Two guide blocks run on one rail under a slide's carriage, with a 4 mm gap between their end caps. I need a small piece in that gap that spaces the blocks and passes grease from the carriage into both.

Take the carriage's underside as zero, on the rail's centre line and midway between the blocks. The carriage has a hole there, 3.5 mm in diameter and 6 mm deep. Grease enters this hole from its side, starting 3.5 mm above zero. Each block has a 2 mm oil hole in its end cap, 2.4 mm below zero, facing the other block's. The rail is 12 mm wide and its top is 5 mm below zero; the piece travels over it and must not touch.

During assembly the blocks are pushed against the piece by hand, then screwed down. After that it sees only grease-gun pressure. Each slide has two, so 800 a year.

Acetal suits this piece: it withstands grease, presses into a hole without a fastener and machines cleanly. At 800 a year it is milled from bar and cross-drilled in a jig, with no mould to pay for.

The body is exactly 4 mm thick, since it sets the gap between the blocks. It is 16 mm wide and 4.4 mm high, which leaves 0.6 mm over the rail.

A peg of 3.58 mm presses into the 3.5 mm hole. It is 3 mm long, so it ends below the place where grease comes in. A 1.5 mm bore runs down the peg, leaving about 1 mm of wall, and meets a 2 mm cross hole 2.4 mm below the carriage. Pushing the blocks against the body lays their oil holes on the two ends of that cross hole. Below it, 1 mm of acetal remains.

The model, in build123d:

```python
"""Grease feeder. Between the two blocks of a rail: they are pushed against it, which places them and lays their oil holes on its cross hole."""

from build123d import *

BLOCK_H = 13
BLOCK_GAP, OIL_HOLE_D, OIL_HOLE_Z = 4, 2, 10.6
FEEDER_W = 16
FEEDER_H = 4.4
FEEDER_BORE = 1.5
FEEDER_PEG = (3.58, 3)
UP, DOWN = (Align.CENTER, Align.CENTER, Align.MIN), (Align.CENTER, Align.CENTER, Align.MAX)


def on_top(points, z, way=1):
    """Places (x, y) on a level face that looks up (1) or down (-1)."""
    return [Plane((x, y, z), x_dir=(1, 0, 0), z_dir=(0, 0, way)).location for x, y in points]


def on_end(points, x, way):
    """Places (y, z) on a face that looks along x. A part's own x then points up."""
    return [Plane((x, y, z), x_dir=(0, 0, 1), z_dir=(way, 0, 0)).location for y, z in points]


def hole(places, d, depth, lead_in=0):
    with Locations(*places):
        Cylinder(d / 2, depth, align=DOWN, mode=Mode.SUBTRACT)
        if lead_in:
            Cone(d / 2, d / 2 + lead_in, lead_in, align=DOWN, mode=Mode.SUBTRACT)


with BuildPart() as feeder:
    Cylinder(FEEDER_PEG[0] / 2, FEEDER_PEG[1], align=UP)
    chamfer(feeder.edges().group_by(Axis.Z)[-1], 0.3)
    Box(BLOCK_GAP, FEEDER_W, FEEDER_H, align=DOWN)
    hole(on_top([(0, 0)], FEEDER_PEG[1]), FEEDER_BORE, FEEDER_PEG[1] + BLOCK_H - OIL_HOLE_Z)
    hole(on_end([(0, OIL_HOLE_Z - BLOCK_H)], BLOCK_GAP / 2, 1), OIL_HOLE_D, BLOCK_GAP)

result = feeder.part
```
